Two neighbouring compartments of a delivery robot are separated by a removable ABS wall, 4 mm thick. This part, fixed across the wall's front edge, must stop anyone from pulling the wall out, with up to 50 N, while either door is still shut. From the wall's mid-plane, each door's inner panel begins 3 mm to the side, 5.2 mm ahead of the wall's edge. The wall has three tabs, 30 mm long and standing 4 mm forward, at its mid-height and 90 mm above and below. The frame opening around it is 245 mm high, and its centre may lie up to 2 mm from the wall's. Every robot has two such walls, so 2,000 a year are needed.

The guard works as a crossbar: whichever door is shut blocks its half. I make it 24 mm wide, so it reaches 12 mm to each side and lies 9 mm behind each door's panel. A wider strip would only narrow the compartments.

It is 4 mm thick, like the wall, and leaves 1.2 mm to the shut doors. With 50 N on one side at a 12 mm lever, the strip sees 0.6 N m over the 148 mm that its slots leave, or about 1.5 MPa.

Three slots of 4.2 x 30.2 mm fit over the wall's tabs. The tabs place the strip and give the glue side faces to hold, so that no screw is needed. Both parts are ABS, which bonds well to itself.

The length of 239 mm leaves at least 1 mm at each end of the opening. The corners are rounded to 4 mm, because hands pass them. The laser cuts it flat, without a tool.

CAD program (CadQuery, mm):

```python
"""Divider guard. The origin lies on the wall's front edge, at its mid-plane and mid-height; y points up and z forward."""

import cadquery as cq

TAB_PLAY = 0.2
SHELF_H, DECK_H = 8, 262  # the wall stands between these heights, with 1 to spare
DIVIDER_T = 4
GUARD_W = 24
GUARD_T = DIVIDER_T
GUARD_TABS = (-90, 0, 90)
GUARD_TAB_L = 30
DIVIDER_H = DECK_H - SHELF_H - 1

guard = (
    cq.Workplane("XY")
    .rect(GUARD_W, DIVIDER_H - 14)
    .extrude(GUARD_T)
    .edges("|Z")
    .fillet(4)
)

tabs = (
    cq.Workplane("XY")
    .pushPoints([(0, h) for h in GUARD_TABS])
    .rect(DIVIDER_T + TAB_PLAY, GUARD_TAB_L + TAB_PLAY)
    .extrude(GUARD_T)
)

result = guard.cut(tabs)
```
